A magnetic carriage rolls over steel plate covered in grinding dust. Its open underside, with magnets, chain and greased gears above, has to be closed. Datum: the running surface under the carriage's middle.
- The frame to be closed is 76 mm wide (x) and 208 mm long (y), with its underside at z 6. Its lower outside edges have a 0.7 mm chamfer.
- At y ±76 each side wall has a slot 13 mm wide, open below, through which the axle goes in. Bearing plates shut the slots from outside, down to z 6. The wheels start at x ±43.
- The magnets come down to z 6.5 and must pull through the cover undiminished.
- The carriage crosses welds 3 mm high, so nothing may hang below z 4 or catch on them.
- M3 threads in the frame: on the side faces at y ±36, z 13; on the end faces at x ±33, z 13.
- Bearing plates occupy the side faces beyond y ±51. End plates start at z 26.
- It comes off for cleaning. 300 are needed each year.

Only 2 mm lies between the frame and the lowest level allowed, so the floor is 1.5 mm sheet and its underside sits at z 4.5. The sheet must not be magnetic: mild steel would carry the flux from pole to pole instead of letting it reach the plate. Stainless 304 lets it through and stands scraping and hot spatter.

No screw head can go underneath, where it would catch on a weld. The sheet is therefore a shallow pan with four rims turned up to z 17.5, and eight screws go in sideways through them. The side rims are 96 mm long, which keeps them clear of the bearing plates. The rims don't meet at the corners, so the blank is laser-cut and simply bent, with no corner welding. The outside of each bend has a 3 mm radius, which rides over a bead.

The bends have a 1.5 mm inside radius. Over the frame's 0.7 mm chamfer the cover would stop 0.8 mm too low, at z 3.7, and its holes would miss the threads. The frame's designer is therefore asked for a 2 mm chamfer behind each rim, and only there: carried on behind the bearing plates, it would lead dust into the axle slots.

Between the side bends the floor is 73 mm wide. At that width it would leave a 1.5 by 13 mm hole for dust under each of the four axle slots. From y ±50 to y ±100 it is therefore 78 mm wide, and laps 1 mm under the bearing plates.

The model, in CadQuery:

```python
"""Bottom cover."""

import cadquery as cq

CLEAR = {3: 3.4, 4: 4.5, 5: 5.5, 6: 6.6}
SHEET = 1.5


def grid(us, vs):
    return [(u, v) for u in us for v in vs]


def both(size, centre=0):
    return centre - size, centre + size


FRAME_X = 38
FRAME_Y = 104
FRAME_Z0 = 6
FRAME_WALL = 10
WALL_X = FRAME_X - FRAME_WALL / 2
COVER_T, COVER_RIM, COVER_SIDE, COVER_SCREW_Z = SHEET, 13, 48, 13  # a pan, screwed through its rims
COVER_SIDE_SCREWS, COVER_END_SCREWS = grid(both(36), (COVER_SCREW_Z,)), grid(both(WALL_X), (COVER_SCREW_Z,))
CLEARANCE = FRAME_Z0 - COVER_T  # nothing between the wheels hangs lower, so the carriage crosses a 3 mm butt weld
COVER_LAP_X, COVER_LAP_YS = FRAME_X + 1, (50, 100)  # here the floor laps under the bearing plates, and shuts the axle slots


def cover_section(plane, half):
    """Across the pan, whose rims lie on faces `half` from the middle."""
    out, top = half + COVER_T, CLEARANCE + COVER_RIM
    inner, outer = COVER_T, 2 * COVER_T  # bend radii
    return (
        cq.Workplane(plane)
        .moveTo(-out, top)
        .lineTo(-out, CLEARANCE + outer)
        .tangentArcPoint((-out + outer, CLEARANCE), relative=False)
        .lineTo(out - outer, CLEARANCE)
        .tangentArcPoint((out, CLEARANCE + outer), relative=False)
        .lineTo(out, top)
        .lineTo(half, top)
        .lineTo(half, FRAME_Z0 + inner)
        .tangentArcPoint((half - inner, FRAME_Z0), relative=False)
        .lineTo(-half + inner, FRAME_Z0)
        .tangentArcPoint((-half, FRAME_Z0 + inner), relative=False)
        .lineTo(-half, top)
        .close()
    )


def screw_holes(plane, half, points):
    """Clearance holes through both of the rims that face each other."""
    return cq.Workplane(plane).pushPoints(points).circle(CLEAR[3] / 2).extrude(half + 2 * COVER_T, both=True)


laps = (
    cq.Workplane("XY", origin=(0, 0, CLEARANCE))
    .pushPoints([(0, y) for y in both(sum(COVER_LAP_YS) / 2)])
    .box(2 * COVER_LAP_X, COVER_LAP_YS[1] - COVER_LAP_YS[0], COVER_T, centered=(True, True, False))
)

cover = (
    cover_section("YZ", FRAME_Y).extrude(FRAME_X - COVER_T, both=True)
    .union(cover_section("XZ", FRAME_X).extrude(COVER_SIDE, both=True))
    .union(laps)
    .cut(screw_holes("YZ", FRAME_X, COVER_SIDE_SCREWS))
    .cut(screw_holes("XZ", FRAME_Y, COVER_END_SCREWS))
)

result = cover
```
